This is the end wall of a control cabinet, where all supplies enter. Positions are from the panel's middle (right positive, seen from outside) and the floor.
- It fills a gap 506 mm wide between the neighbouring panels' edges, from 45 to 508 mm high. The frame's face lies 20 mm behind the outer face, with a flat member from 20 to 60 mm high to weld to.
- Fan: 114 mm opening at (135, 200), M4 screws on a 105 mm square.
- Isolator: 12.5 mm hole at (−160, 400), two M4 36 mm apart, level.
- Stop button: 22 mm, at (110, 400).
- Conduit gland: M50, at (−10, 330).
- Cable glands: M20, at (−170, 120) and (−110, 120).
- Air regulator: two M4 34 mm apart, level, about (−150, 260); air tube grommet for a 22 mm hole at (−70, 231).
- Scale and oil mist outside.
- 60 a year.

Most of this panel is holes, so it is a laser job: every opening is cut in one setting from 2 mm DC01, and their positions agree with each other without marking out.

The blank is then bent twice. The top and bottom edges fold inward as 20 mm rims. The lower one meets the frame's flat face and is welded there. Both stiffen a flat sheet 506 mm wide and 463 mm high that carries a fan and a heavy conduit. The side edges stay flat, because they butt against the neighbouring panels and are welded there.

Gland holes are 0.5 mm over their threads, enough for paint. M4 screws get 4.5 mm holes. The fan's screw holes keep about 15 mm of metal to its opening, so the sheet stays firm where the fan shakes it.

The isolator and the emergency stop button have no holes here. The brief's places for them are 400 mm above the floor, 200 mm under the least height of 0.6 m in IEC 60204-1 and ISO 13850, and this panel ends at 508 mm. The arm's rear end sweeps over this edge of the cabinet, so a bracket on top won't do. The electrical designer is asked for a closed box on a fixed post at this end of the cabinet, with both 0.6 to 1.7 m above the floor and clear of the arm and the conduit. The mains cord runs through the isolator there before it enters by its gland. The button's lead needs its own way in, so a third M20 gland hole is cut at (−50, 120), 60 mm from the next. This departs from two lines of the brief, and the lead engineer must agree to it before the panel is cut.

The part in OpenSCAD (millimetres):

```openscad
// Service panel. The origin is the middle of its outer face, 276.5 mm above the floor; y points up and z out of the cabinet.

$fn = 96;

CLEAR_4 = 4.5;  // ISO 273 medium
SHEET = 2;
CAB_W = 570;
SKIRT_Z = 45;
DECK_Z = 520;
DECK_T = 12;
FRAME_W = 530;
FRAME_TOP = DECK_Z - DECK_T;
PANEL_H = FRAME_TOP - SKIRT_Z;
PANEL_Z = (FRAME_TOP + SKIRT_Z) / 2;
PANEL_RIM = (CAB_W - FRAME_W) / 2;
PANEL_RETURN = 32;
END_PANEL_W = CAB_W - 2 * PANEL_RETURN;
GLAND_D = 20;
CONDUIT_THREAD = 50;
FAN_AT = [135, 200];
ELBOW_AT = [-10, 330];
REGULATOR_AT = [-150, 260];
AIR_AT = [-70, 231];
GLANDS_AT = [[-170, 120], [-110, 120], [-50, 120]];  // the last is for the stop button, which stands on a post with the isolator
FAN_BOLTS = 105;
FAN_HOLE = 114;
REGULATOR_BOLTS = 34;
GROMMET_HOLE = 22;
eps = 0.01;

// One side of the bent sheet, filled down to the given depth; both sides share their bend centres.
module outline(r, depth) {
    x = PANEL_H / 2 - 2 * SHEET;
    hull() {
        for (side = [-1, 1])
            translate([side * x, -2 * SHEET])
                circle(r);
        translate([-x - r, -depth])
            square([2 * (x + r), depth - 2 * SHEET]);
    }
}

// The section of the bent sheet.
module strip() {
    difference() {
        outline(2 * SHEET, PANEL_RIM);
        outline(SHEET, PANEL_RIM + eps);
    }
}

// A cabinet wall with its face on z = 0 and its rims folded inward, to -z.
module panel(width) {
    rotate([90, 0, 90])
        linear_extrude(width, center = true)
            strip();
}

module hole(at, d) {
    translate([at[0], at[1], -SHEET - 1])
        cylinder(d = d, h = SHEET + 2);
}

difference() {
    panel(END_PANEL_W);
    translate([0, -PANEL_Z, 0]) {
        hole(FAN_AT, FAN_HOLE);
        hole(ELBOW_AT, CONDUIT_THREAD + 0.5);
        for (at = GLANDS_AT)
            hole(at, GLAND_D + 0.5);
        hole(AIR_AT, GROMMET_HOLE);
        for (x = [-1, 1], y = [-1, 1])
            hole(FAN_AT + [x, y] * FAN_BOLTS / 2, CLEAR_4);
        for (x = [-1, 1])
            hole(REGULATOR_AT + [x * REGULATOR_BOLTS / 2, 0], CLEAR_4);
    }
}
```
